Two of these hold the cutting blade flat on its carrier in a grafting pruner, one on each side, so we need 100,000 a year. Datum: midway between the strip's two screws.

The screws are M2.5, 13 mm apart along the strip, with 5 mm heads. Under the strip lies the blade's flat flange, 0.6 mm thick, which runs 10.4 mm forward and 11.8 mm back from the datum. On the inner side the blade starts to bend upwards 4.0 mm from the screw line. On the outer side a wall stands 3.2 mm from it. The cover above leaves 1.2 mm for the strip under the screw heads.

A shoulder takes the cutting force. The strips only keep the blade down and hold it when the spring draws it back out of the wood, with about 25 N in all. Owners undo them to change the blade, with wet and sticky hands.

Small screw heads alone would press a thin blade in four spots. A strip joins two of them and spreads the pressure along the flange. The load is slight, so mild steel DC01 is enough, 1 mm thick to stay under the cover.

The strip is 19 mm long with round ends, which keeps it 0.9 mm short of the flange's front. At 6 mm wide it fits between the blade's bend and the outer wall, with 0.2 mm left at the wall.

The holes are 2.9 mm, loose enough for M2.5 screws to find their threads easily, and leave 1.55 mm of metal at each side. That is more than the thickness, so pierced holes stay sound. The inner edge has a shallow scallop between the screws, leaving a 4.5 mm waist.

For 100,000 pieces a compound die pierces and blanks each strip in one stroke; tumbling takes off the burr, and blackening with a film of oil slows rust.

CAD program (CadQuery, mm):

```python
"""Clamp strip."""

import math
import cadquery as cq

BLADE_SCREW_PITCH = 13
M25_CLEAR = 2.9
CLAMP_T, CLAMP_L, CLAMP_W, SCALLOP_R = 1, 19, 6, 4.5


def make_clamp_strip():
    half_w = CLAMP_W / 2
    end_y = (CLAMP_L - CLAMP_W) / 2  # where the round ends begin
    scallop_y = math.sqrt(SCALLOP_R**2 - half_w**2)  # where the scallop meets the side

    return (
        cq.Workplane("XY")
        .moveTo(-half_w, scallop_y)
        .lineTo(-half_w, end_y)
        .threePointArc((0, CLAMP_L / 2), (half_w, end_y))
        .lineTo(half_w, -end_y)
        .threePointArc((0, -CLAMP_L / 2), (-half_w, -end_y))
        .lineTo(-half_w, -scallop_y)
        .threePointArc((SCALLOP_R - CLAMP_W, 0), (-half_w, scallop_y))
        .close()
        .extrude(CLAMP_T)
        # the two corners of the scallop
        .edges("|Z")
        .edges(
            cq.selectors.BoxSelector(
                (-half_w - 0.5, -scallop_y - 0.5, 0),
                (-half_w + 0.5, scallop_y + 0.5, CLAMP_T),
            )
        )
        .fillet(CLAMP_T)
        .faces(">Z")
        .workplane(origin=(0, 0, 0))
        .pushPoints([(0, -BLADE_SCREW_PITCH / 2), (0, BLADE_SCREW_PITCH / 2)])
        .hole(M25_CLEAR)
    )


result = make_clamp_strip()
```
